Glued magnets on a fast rotor need a guard, so that a chip or a failed bond can't jam the motor. This part wraps them.

- Magnets: 3 mm thick, 36.4 mm over the outside, about 106 g in all
- Magnet stack 51.8 mm long, with a 35.8 mm ring, 3 mm thick, at each end
- Stator bore 38 mm; at least 0.4 mm of air must remain
- 5,000 rpm
- It lies in the magnetic gap, so every tenth of a millimetre costs torque, and it must not carry flux between poles
- Bonded in place; 20,000 a year

Between magnets and stator there is only 0.8 mm a side. The sleeve takes 0.2 mm of it, with 0.1 mm of adhesive beneath, and leaves 0.5 mm of air. That makes it 37 mm outside and 36.6 inside.

Annealed stainless 304 is practically non-magnetic, so it doesn't bridge the poles. It is also strong enough to be this thin. If every bond failed at 5,000 rpm, the magnets would press outward with about 0.1 MPa, and 0.1 × 18.4 / 0.2 is some 10 MPa in the wall, against a yield of about 200.

At 56 mm long it reaches 2.1 mm over each end ring, which closes the magnets in, and stops short of the rings' outer faces. It is a plain length cut from thin drawn tube, which must be annealed after its last draw, as cold drawing makes 304 somewhat magnetic.

The part in CadQuery (millimetres):

```python
"""Magnet sleeve."""

import cadquery as cq

SLEEVE_D = 37
SLEEVE_T = 0.2
SLEEVE_L = 56

result = (
    cq.Workplane("XY")
    .circle(SLEEVE_D / 2)
    .circle(SLEEVE_D / 2 - SLEEVE_T)
    .extrude(SLEEVE_L)
)
```
